This plate is the backbone of a small quadcopter; 2,000 a year. Datum: the middle of the four motors, x lengthwise, y across.

- Four arms bolt on below with M3 at (±52.1, ±22.4), (±40.7, ±27.6) and (±37.8, ±21.3). They run outward at 25° to y. A landing can push one up with 65 N at (73.6, 85.1).
- Posts stand above the last four holes and at (95.5, ±21.3), M3.
- A pack 90 × 35 mm lies on top, centred at x = −5, held 2 mm up by foam strips 4 mm wide at y = ±13.5, with a 16 mm strap round pack and plate at x = 22.
- Upright panels at x = 41 and 96 have tabs 6 × 2 mm, 1.7 long, at y = ±10.
- A plug 7.6 × 17.7 mm passes at x = 50, and two 1.4 mm leads at (±2.5, 27.5).
- A receiver 17 × 40 mm sits at (−84, −2).
- A switch holder has a 2.9 mm screw at (−61.3, 22) and a tongue 11 × 2.6 mm at (−72.8, 19).
- Warm electronics below need air.
- Propellers sweep to y = ±41.

Everything hangs on this plate, and one arm can lever on it with 65 N, so I want a strong sheet that bends before it breaks: 7075-T6, 1.9 mm. It is a flat outline with many openings, which a laser cuts without tooling. Tumbling takes off the burrs, and black anodising protects it.

The plate is 209 mm long and 52 mm wide at its ends. Beside the arms it flares to about 72 mm, so that its edge crosses each arm square and supports the full width. It stays clear of the propellers.

The strap's slots start right at the pack's sides, so the strap pulls straight down. Three 16 × 22 mm windows lie under the pack. Those at x = −22 and 0 let air through to the electronics; the one at x = 22 does not, because the strap runs under the plate there and covers its full 16 mm. Nothing else uses that window, so it should be left out: the plate gains just under 2 g and is stiffer between the strap's slots. The plug gets a 10 × 20 mm window, which also passes air at that end, as only leads stay in it. Panel slots have 0.2 mm of play and round ends beyond the tabs. The leads get a 22 × 3 mm side slot, and the holder's tongue one of four 20 × 3 mm slots.

The model, in CadQuery:

```python
"""Main deck."""

import math
import cadquery as cq

SIDES = (-1, 1)
MOTOR_X, MOTOR_Y = 81, 101
SWEEP = 25  # of each arm, from the cross direction
CORNERS = [(-1, -1), (-1, 1), (1, 1), (1, -1)]  # rotors 1 to 4; 1 and 3 turn clockwise
M3_CLEAR = 3.2
MAIN_T = 1.9
DECK_T = 2
ARM_BOLTS = [(-83.5, 7), (-83.5, -5.5)]
ARM_POST = (-90.5, -5.5)
DECK_RED, DECK_WHITE = -93, 116
DECK_END_HALF, DECK_HALF, DECK_R = 26, 33.5, 4
DECK_SHOULDER_X, DECK_FLARE_X, DECK_POINT = 59, 33.5, (37, 36.3)
SIDE_SLOT, SIDE_SLOT_Y = (22, 3), 27.5
STRAP_SLOT, STRAP_X = (20, 3), 22  # for the 16 mm battery strap
AIR_WINDOW, AIR_WINDOW_X = (16, 22), (-22, 0, 22)
LEAD_WINDOW, LEAD_WINDOW_X = (10, 20), 50  # passes the harness plug
BRACE_X, BRACE_HALF, BRACE_Y = 69.5, 11, (0.8, 11.5)
END_SLOT, END_SLOT_X, END_SLOT_Y = (20, 3), -75, (4.5, 19)
WINDOW_R, POINT_R = 3, 1.5
TAIL_POST_X = 95.5
PANEL_X = 96
TAB_W = 6
TAB_Y = 10
TAB_PLAY = 0.2
BATTERY = (90, 35, 31)
BATTERY_X = -5
STOP_X = BATTERY_X + (BATTERY[0] + DECK_T) / 2  # a second upright panel ends the pack's bay where the craft balances
SWITCH_X, SWITCH_Y = -69.3, 27
HOLDER_SCREW = (8, -5)


def on_arm(corner, u, v):
    """A place on the arm of that corner."""
    s, c = math.sin(math.radians(SWEEP)), math.cos(math.radians(SWEEP))
    return (corner[0] * (MOTOR_X + u * s + v * c), corner[1] * (MOTOR_Y + u * c - v * s))


def both_sides(half):
    """An outline that is symmetric about the x axis, from its far half."""
    return half + [(x, -y) for x, y in reversed(half) if y]


def window(size):
    return cq.Sketch().rect(*size).vertices().fillet(WINDOW_R)


BOLTS = [on_arm(c, *b) for c in CORNERS for b in ARM_BOLTS]
ARM_POSTS = [on_arm(c, *ARM_POST) for c in CORNERS]
POST_Y = abs(ARM_POSTS[0][1])
TAIL_POSTS = [(TAIL_POST_X, s * POST_Y) for s in SIDES]
POSTS = ARM_POSTS + TAIL_POSTS
HOLDER_BOLT = (SWITCH_X + HOLDER_SCREW[0], SWITCH_Y + HOLDER_SCREW[1])

half = [(DECK_RED, DECK_END_HALF), (-DECK_SHOULDER_X, DECK_END_HALF), (-DECK_POINT[0], DECK_POINT[1]), (-DECK_FLARE_X, DECK_HALF),
        (DECK_FLARE_X, DECK_HALF), DECK_POINT, (DECK_SHOULDER_X, DECK_END_HALF), (DECK_WHITE, DECK_END_HALF)]
flare_end = (DECK_POINT[0] + DECK_SHOULDER_X) / 2  # between the points and the shoulders

brace = (
    cq.Workplane("XY")
    .polyline([(BRACE_X - BRACE_HALF, BRACE_Y[1]), (BRACE_X, BRACE_Y[0]), (BRACE_X + BRACE_HALF, BRACE_Y[1])])
    .close()
    .extrude(MAIN_T)
    .edges("|Z")
    .fillet(POINT_R)
)

deck = (
    cq.Workplane("XY")
    .polyline(both_sides(half))
    .close()
    .extrude(MAIN_T)
    .edges("|Z")
    .filter(lambda e: abs(e.Center().x) > flare_end)
    .fillet(DECK_R)
    .edges("|Z")
    .filter(lambda e: abs(e.Center().x) < flare_end)
    .fillet(POINT_R)
)
deck = (
    deck.pushPoints([(0, s * SIDE_SLOT_Y) for s in SIDES])
    .slot2D(*SIDE_SLOT)
    .extrude(MAIN_T, combine="cut")
    .pushPoints([(STRAP_X, s * (BATTERY[1] + STRAP_SLOT[1]) / 2) for s in SIDES])
    .slot2D(*STRAP_SLOT)
    .extrude(MAIN_T, combine="cut")
    .pushPoints([(END_SLOT_X, s * y) for s in SIDES for y in END_SLOT_Y])
    .slot2D(*END_SLOT)
    .extrude(MAIN_T, combine="cut")
    .pushPoints([(x, 0) for x in AIR_WINDOW_X])
    .placeSketch(window(AIR_WINDOW))
    .extrude(MAIN_T, combine="cut")
    .pushPoints([(LEAD_WINDOW_X, 0)])
    .placeSketch(window(LEAD_WINDOW))
    .extrude(MAIN_T, combine="cut")
    .cut(brace)
    .cut(brace.mirror("XZ"))
    .pushPoints([(x, s * TAB_Y) for x in (PANEL_X, STOP_X) for s in SIDES])
    .slot2D(TAB_W + DECK_T + 2 * TAB_PLAY, DECK_T + TAB_PLAY, 90)
    .extrude(MAIN_T, combine="cut")
    .pushPoints(BOLTS + POSTS + [HOLDER_BOLT])
    .circle(M3_CLEAR / 2)
    .extrude(MAIN_T, combine="cut")
)

result = deck
```
